The detachable port wing panel of a small aircraft has 0.9 mm plastic skins that need support from inside. In a 4 g pull-up the panel lifts 175 N. Distances run outward from the aircraft's centreline and stations aft from its nose. The room begins at a rib's face at 559.5 mm; the raked tip starts at 1,420. The trailing edge is at station 785 and the chord falls from 275 to 182 mm. The section is NACA 2412 with a trailing edge 2.6 mm thick. An 18 mm tube at station 620 ends 1,052 mm out, and a 10 mm tube at station 690 runs nearly the full length. A servo in a frame of 70 × 54 mm is centred 1,091 mm out at station 657, with its lead arriving from the root along station 652. The lead starts at a plug of 18 × 8 mm that reaches 9 mm past the rib's face. The larger tube's axis lies 5 mm above the chord line, the smaller tube's and the lead's 4 mm. The aileron and its spar occupy everything behind station 724 from 829 to 1,391 mm out. Production is 60 a year.

This is a long, thin filler that must be light and still hold a skin every few centimetres. Rigid foam, routed from both sides, does it for 60 a year without tooling.

Twenty-seven columns of slots divide its 860 mm length. They leave 6 mm webs and 25.6 mm of free skin between them, while a band at least 11 mm deep stays along the nose to back the skins' seam. Over the servo's window the core as drawn fails to do this: 92 × 57 mm of the upper skin is free, as the servo's frame is only 12 mm high and doesn't reach it. The window must become a pocket, routed from below to 5 mm above the chord line, which just clears the frame. The webs then run on over it, at least 7 mm deep, and the frame is glued to the lower skin before that skin goes on. Beside both tubes 5 mm of foam remains, except at the servo's window, so that they are held along most of their length.

The channels for tubes and servo lead are open below, and the core drops over the finished spars. The lead's channel is 10 mm wide, and 22 mm at the root, where its plug sits. The servo window measures 92 × 57 mm, longer than the frame on the side where the lead leaves. Behind station 724 the core is cut away for the aileron's spar.

The model, in FreeCAD:

```python
"""Port panel core."""

import math
import FreeCAD as App
import Part
from FreeCAD import Vector

PORT = 1
UPPER, LOWER = 1, -1
BOND = 0.1  # glue line
TRAILING_Y = 785
ROOT_CHORD = 335
TAPER = 0.108
WING_FOIL = (0.12, 0.02)  # thickness, camber
SKIN, EDGE = 0.9, 1.3  # formed skin, and half the trailing edge
PANEL_X = 556
SEAM = 0.5
TIP_X = 1420
JOINER_D = 18
JOINER_Y = 620
JOINER_Z = 5
JOINER_TO = 1052
STAY_D = 10
STAY_Y = 690
STAY_Z = 4
WAY_Y = 652
WAY_Z = 4
WAY_D = 20
LEAD_WAY_D = 10
RIB_T = 3
SLOT_PITCH, SLOT_R, CORE_WEB, CORE_WALL, CORE_NOSE, CORE_EDGE = 32, 7.5, 6, 5, 12, 20  # the foam cores
AILERON_X = 1110
AILERON_SPAN = 560
AILERON_CHORD = 50
HINGE_GAP, HINGE_BACK, FALSE_SPAR_T = 3.8, 3, 10
AILERON_Y = TRAILING_Y - AILERON_CHORD + HINGE_BACK
AILERON_ENDS = (AILERON_X - AILERON_SPAN / 2 - 1, AILERON_X + AILERON_SPAN / 2 + 1)
ROOT_RIB_X = PANEL_X + SEAM
BAY_L = 70
BAY_W = 54
BAY_SHIFT = 19
WING_BAY_Y = 657


def spline(points):
    curve = Part.BSplineCurve()
    curve.interpolate(Points=points, Parameters=[float(k) for k in range(len(points))])
    return curve.toShape()


def foil_point(t, chord, foil, side, inset=0):
    """Chord station and height of a NACA four-digit section at t squared of its chord, or of a line inset from it."""
    if inset:
        (y0, z0), (y1, z1) = (foil_point(v, chord, foil, side) for v in (max(t - 0.001, 0), t + 0.001))
        (y, z), step = foil_point(t, chord, foil, side), math.hypot(y1 - y0, z1 - z0)
        return y + side * inset * (z1 - z0) / step, z - side * inset * (y1 - y0) / step
    u, (thick, camber) = t * t, foil
    mean = camber * ((0.8 * u - u * u) / 0.16 if u < 0.4 else (0.2 + 0.8 * u - u * u) / 0.36)
    half = 5 * thick * (0.2969 * t - 0.126 * u - 0.3516 * u ** 2 + 0.2843 * u ** 3 - 0.1036 * u ** 4)
    return u * chord, chord * (mean + side * half) + side * EDGE * u


def foil_wire(place, chord, foil, inset, end):
    """A whole section from the nose to a chord station; place puts a station and height into space."""
    t1 = math.sqrt(end / chord)
    top, bottom = ([place(*foil_point(t1 * k / 14, chord, foil, side, inset)) for k in range(15)] for side in (UPPER, LOWER))
    return Part.Wire([spline(top[::-1] + bottom[1:]), Part.LineSegment(bottom[-1], top[-1]).toShape()])


def chord_at(x):
    return ROOT_CHORD - TAPER * abs(x)


FALSE_SPAR_Y = AILERON_Y - HINGE_GAP - FALSE_SPAR_T
PANEL_CORE = (ROOT_RIB_X + RIB_T + BOND, TIP_X)
CORE_BACK = TRAILING_Y - CORE_EDGE


def wing_section(x):
    return foil_wire(lambda y, z: Vector(x, TRAILING_Y - chord_at(x) + y, z), chord_at(x), WING_FOIL, SKIN + BOND, chord_at(x) - CORE_EDGE + 2)


def slot_columns(first, last):
    count = round((last - first) / SLOT_PITCH)
    pitch = (last - first - CORE_WEB) / count
    return [(first + CORE_WEB + k * pitch, first + (k + 1) * pitch) for k in range(count)]


def slots(column, first, last, *tubes):
    """The slots of a column between two stations, with a wall left each side of the tubes, given by station and width."""
    edges = [first, *(y + end * (width / 2 + CORE_WALL) for y, width in tubes for end in (-1, 1)), last]
    return [(*column, y0, y1) for y0, y1 in zip(edges[::2], edges[1::2]) if y1 - y0 > 2 * SLOT_R]


def servo_room(x, y):
    """The window round a servo frame, longer where the lead leaves."""
    return x - BAY_SHIFT - BAY_L / 2 - 18, x - BAY_SHIFT + BAY_L / 2 + 4, y - BAY_W / 2 - 1.5, y + BAY_W / 2 + 1.5


def channel(d, span, y, z):
    """A round-topped channel along x, open below and 2 longer at each end."""
    x, r = span[0] - 2, d / 2
    left, right = Vector(x, y - r, z), Vector(x, y + r, z)
    arc = Part.Arc(left, Vector(x, y, z + r), right).toShape()
    sides = Part.makePolygon([right, Vector(x, y + r, z - 30), Vector(x, y - r, z - 30), left])
    return Part.Face(Part.Wire([arc, *sides.Edges])).extrude(Vector(span[1] - span[0] + 4, 0, 0))


def panel_layout(hand):
    """Sections, rear edge, windows and channels of a panel's core, drawn to port. The servos of both panels face the same way, so their windows differ."""
    x0, x1, y0, y1 = servo_room(hand * AILERON_X, WING_BAY_Y)
    columns, root = slot_columns(*PANEL_CORE), PANEL_CORE[0]
    windows = [(*sorted((hand * x0, hand * x1)), y0, y1), (*AILERON_ENDS, FALSE_SPAR_Y - BOND, TRAILING_Y)]
    for column in columns:
        last = CORE_BACK - CORE_NOSE if column[1] < AILERON_ENDS[0] else FALSE_SPAR_Y - CORE_WALL
        windows += slots(column, TRAILING_Y - chord_at(column[1]) + CORE_NOSE, last, *[(JOINER_Y, JOINER_D)] * (column[1] < JOINER_TO), (STAY_Y, STAY_D))
    channels = [channel(JOINER_D + 2 * BOND, (root, JOINER_TO), JOINER_Y, JOINER_Z), channel(STAY_D + 2 * BOND, PANEL_CORE, STAY_Y, STAY_Z),
                channel(LEAD_WAY_D, (root, AILERON_X), WAY_Y, WAY_Z), channel(WAY_D + 2, (root, sum(columns[0]) / 2), WAY_Y, WAY_Z)]
    return [wing_section(x) for x in PANEL_CORE], CORE_BACK, windows, channels


def rounded_window(x0, x1, y0, y1):
    """A rectangular face with round corners."""
    r = SLOT_R
    centres = [(x1 - r, y1 - r), (x0 + r, y1 - r), (x0 + r, y0 + r), (x1 - r, y0 + r)]
    corners = [[Vector(x + r * math.cos((2 * k + j) * math.pi / 4), y + r * math.sin((2 * k + j) * math.pi / 4), 0) for j in range(3)]
               for k, (x, y) in enumerate(centres)]
    edges = []
    for corner, following in zip(corners, corners[1:] + corners[:1]):
        edges += [Part.Arc(*corner).toShape(), Part.LineSegment(corner[2], following[0]).toShape()]
    return Part.Face(Part.Wire(edges))


def core_plan(back, windows):
    front = TRAILING_Y - ROOT_CHORD
    x0, x1 = PANEL_CORE[0] - 1, PANEL_CORE[1] + 1
    plan = Part.makePlane(x1 - x0, back - front, Vector(x0, front, 0))
    return plan.cut([rounded_window(*window) for window in windows])


def foam_core(sections, back, windows, channels):
    plan = core_plan(back, windows)
    core = Part.makeLoft(sections, True, True)
    for way in channels:
        core = core.cut(way)
    plan.translate(Vector(0, 0, -30))
    return core.common(plan.extrude(Vector(0, 0, 70))).removeSplitter()


result = foam_core(*panel_layout(PORT))
Part.show(result)
```
